This wheel drives a rubber track from a hydraulic travel drive.

The belt has steel cores at 61 mm pitch, and its cords lie 8 mm outside its inner face. That face runs at a radius of 128 mm, as on the idler at the other end. Between the cores are pockets 36 mm long, 28 mm wide and 20 mm deep.

The drive's hub offers a flat seat of 200 mm diameter, a pilot of 156 mm, and seven M10 threads on a 180 mm circle. Peak torque is 1,600 N m in either direction. Sand and concrete grit get between wheel and belt all the time.

At the cords the belt runs on a radius of 136 mm. The circumference divided by 61 mm gives 14 teeth.

Grit decides the material: 450 HB wear steel, plasma-cut from 25 mm plate and then machined. The plate's thickness is the tooth's width, with 1.5 mm of play on each side in the pocket. The teeth stand 18 mm high, which leaves 2 mm under their tips, and taper so that they leave the pockets freely. Their roots have 5 mm fillets.

If one tooth took the whole peak torque at its tip, it would see 11.0 kN. On a root 25 × 25 mm that bends it with about 75 MPa.

The 156 mm bore centres the ring on the hub, and seven 11 mm holes take the screws. A worn ring can be changed without opening the drive.

The model, in CadQuery:

```python
"""Sprocket."""

import math
import cadquery as cq

CLEAR = {3: 3.4, 4: 4.5, 6: 6.6, 8: 9, 10: 11, 12: 13.5, 16: 17.5, 20: 22}
SPROCKET_TEETH = 14
WHEEL_R = 128
WHEEL_PLATE, TOOTH_HEIGHT = 25, 18
SPROCKET_PILOT = 156
SPROCKET_BOLT_CIRCLE, SPROCKET_BOLTS = 180, 7

SPROCKET_TOOTH = (
    cq.Workplane("XY", origin=(0, 0, -WHEEL_PLATE / 2))
    .polyline([(-4, -14), (TOOTH_HEIGHT, -6), (TOOTH_HEIGHT, 6), (-4, 14)])
    .close()
    .extrude(WHEEL_PLATE)
    .edges("|Z and >X")
    .fillet(4)
)

teeth = (
    cq.Workplane("XY")
    .polarArray(WHEEL_R, 0, 360, SPROCKET_TEETH)
    .eachpoint(lambda loc: SPROCKET_TOOTH.val().moved(loc))
)

result = (
    cq.Workplane("XY")
    .cylinder(WHEEL_PLATE, WHEEL_R)
    .union(teeth)
    .edges("|Z")
    .filter(lambda e: abs(math.hypot(e.Center().x, e.Center().y) - WHEEL_R) < 0.01)
    .fillet(5)
    .faces(">Z")
    .workplane(origin=(0, 0, 0))
    .hole(SPROCKET_PILOT)
    .polarArray(SPROCKET_BOLT_CIRCLE / 2, 0, 360, SPROCKET_BOLTS)
    .hole(CLEAR[10])
)
```
